Each foot of a small toy robot has a geared motor, and this is the first gear, on the motor's shaft. Distances count from the motor's front face.

- The shaft is plain steel, 2.0 mm thick, and ends at 8.0. The motor's nose reaches to 1.6.
- It drives a wheel of 30 teeth, module 0.5, 20 degree pressure angle, profile shift -0.4, whose face lies from 2.8 to 4.4. The shafts are 10.0 mm apart.
- The wheel must turn at a third of the motor's speed.
- The motor runs at 8,000 rpm with 0.5 mN m, and gives 0.8 mN m when the foot is blocked. It reverses often.
- A fixed collar, 7.0 mm in diameter inside, surrounds the gear from 2.0 on, open toward the wheel. Nearer the motor it narrows to a 6.2 mm seat round the nose, and it is slipped on over the gear when that is already on the shaft.
- It must run quietly without regular greasing. Yearly need: 200,000.

A third of the speed against 30 teeth means 10 teeth, and 0.5 x (10 + 30) / 2 gives the 10.0 mm between shafts.

Ten teeth would be undercut at the root, so the profile is shifted by +0.4, which matches the wheel's -0.4 and leaves the distance unchanged. That alone would make the tip diameter 6.4 mm and the teeth all but pointed, so each tip is kept 0.125 mm lower. At 6.15 mm the gear clears the 7.0 mm collar, but the press on the shaft swells it by about 0.03 mm, to 6.18 mm, and it then passes the 6.2 mm seat with only 0.02 mm to spare. So none may be moulded over 6.15 mm, and the mould must aim at 6.10 mm, not at the 6.15 mm drawn; the contact ratio is then still about 1.26.

Acetal runs quietly and moulds to size in one shot. A ring gate round the bore fills all teeth evenly.

The bore is 1.95 mm for a press on the plain shaft, with a 0.3 mm lead-in. The mesh needs only 1.6 mm of face, but the gear is 5.8 mm long: it starts 2.2 mm from the motor, clear of the nose, and ends flush with the shaft. The extra length is grip. At 0.8 mN m the bore has to hold only 0.8 N at the shaft's surface.

CAD program (build123d, mm):

```python
"""Motor pinion. w (z) runs along the shaft, away from the motor, and is 0 at the gear's end, 2.2 mm from the motor's front face; u is x."""

import math
from build123d import *

THRU = -1
PRESS = 0.05
LEAD_IN = 0.4
SHAFT_D = 2.0
MODULE = 0.5
PINION_TEETH = 10
SHIFT = 0.4
BACKLASH = 0.08
GEAR_TOP = 12.6
PINION_W = GEAR_TOP - 0.6
MOTOR_FACE = 9.8
MOTOR_SHAFT = 8


def tan(degrees):
    return math.tan(math.radians(degrees))


def polar(radius, degrees, centre=(0, 0)):
    return centre[0] + radius * math.cos(math.radians(degrees)), centre[1] + radius * math.sin(math.radians(degrees))


def contour(outline, w=0.0, inset=0.0):
    """The outline as a wire at height w, moved inward by inset."""
    if sum(a[0] * b[1] - b[0] * a[1] for a, b in zip(outline, outline[1:] + outline[:1])) < 0:
        outline = outline[::-1]
    count, given = len(outline), [Vector(p[0], p[1], w) for p in outline]
    marks = [p[2] if len(p) > 2 else 0 for p in outline]
    ways = [(given[(k + 1) % count] - given[k]).normalized() for k in range(count)]
    points = [p + Vector(0, 0, 1).cross(ways[k - 1] + ways[k]) * (inset / (1 + ways[k - 1].dot(ways[k]))) for k, p in enumerate(given)]
    turns = [math.atan2(ways[k - 1].cross(ways[k]).Z, ways[k - 1].dot(ways[k])) for k in range(count)]
    legs = [max(r - math.copysign(1, t) * inset, 0.2) * math.tan(abs(t) / 2) if r > 0 else 0 for r, t in zip(marks, turns)]
    fits = [min(1, ((points[(k + 1) % count] - points[k]).length - 0.05) / (legs[k] + legs[(k + 1) % count] or 1e-9)) for k in range(count)]
    legs = [leg * min(fits[k - 1], fits[k]) for k, leg in enumerate(legs)]
    first = next(k for k in range(count) if marks[k] != THRU)
    edges, run = [], [points[first] + ways[first] * legs[first]]
    for k in [(first + step) % count for step in range(1, count + 1)]:
        run.append(points[k] - ways[k - 1] * legs[k])
        if marks[k] != THRU:
            edges.append(Edge.make_line(*run) if len(run) == 2 else Edge.make_spline(run))
            if legs[k]:
                edges.append(Edge.make_tangent_arc(run[-1], ways[k - 1], points[k] + ways[k] * legs[k]))
            run = [points[k] + ways[k] * legs[k]]
    return Wire(edges)


def turned(profile, at=(0, 0)):
    """A profile of (radius, w) turned about the w axis through at."""
    return Pos(*at) * Solid.revolve(Plane.XZ * Face(contour(profile)), 360, Axis.Z).rotate(Axis.Z, 53)


def bore(at, d, w0, w1, lead=LEAD_IN, through=False, draft=0.0):
    """A bore, d across at w1, with a lead-in at its mouth w0, and at w1 too if it runs through to a face there."""
    way, r = math.copysign(1, w1 - w0), d / 2
    mouth = lambda w, way, r: [(0, w - 0.1 * way), (r + lead + 0.1, w - 0.1 * way), (r, w + lead * way)]
    return turned(mouth(w0, way, r + (abs(w1 - w0) - lead) * tan(draft)) + (mouth(w1, -way, r)[::-1] if through else [(r, w1), (0, w1)]), at)


def teeth(count, shift, w0, w1):
    """An involute gear, with a tooth on +u."""
    pitch = MODULE * count / 2
    base, root, tip = pitch * math.cos(math.radians(20)), pitch - MODULE * (1.25 - shift), pitch + MODULE * (1 + shift - 0.25 * (shift > 0))
    involute = lambda r: math.sqrt(max((r / base) ** 2 - 1, 0)) - math.acos(min(base / r, 1))
    half = lambda r: math.degrees((MODULE * (math.pi / 2 + 2 * shift * tan(20)) - BACKLASH) / (2 * pitch) + involute(pitch) - involute(r))
    radii, edges = [root + (tip - root) * k / 4 for k in range(5)], []
    for k in range(count):
        rise, fall, then = ([(*polar(r, 360 * n / count + side * half(r)), w0) for r in radii] for n, side in ((k, -1), (k, 1), (k + 1, -1)))
        edges += [Edge.make_spline(rise), Edge.make_line(rise[-1], fall[-1]), Edge.make_spline(fall[::-1]), Edge.make_line(fall[0], then[0])]
    return Solid.extrude(Face(Wire(edges)), (0, 0, w1 - w0))


with BuildPart() as pinion:
    add(teeth(PINION_TEETH, SHIFT, 0, MOTOR_FACE + MOTOR_SHAFT - PINION_W))
    add(bore((0, 0), SHAFT_D - PRESS, 0, MOTOR_SHAFT, 0.3), mode=Mode.SUBTRACT)

result = pinion.part
```
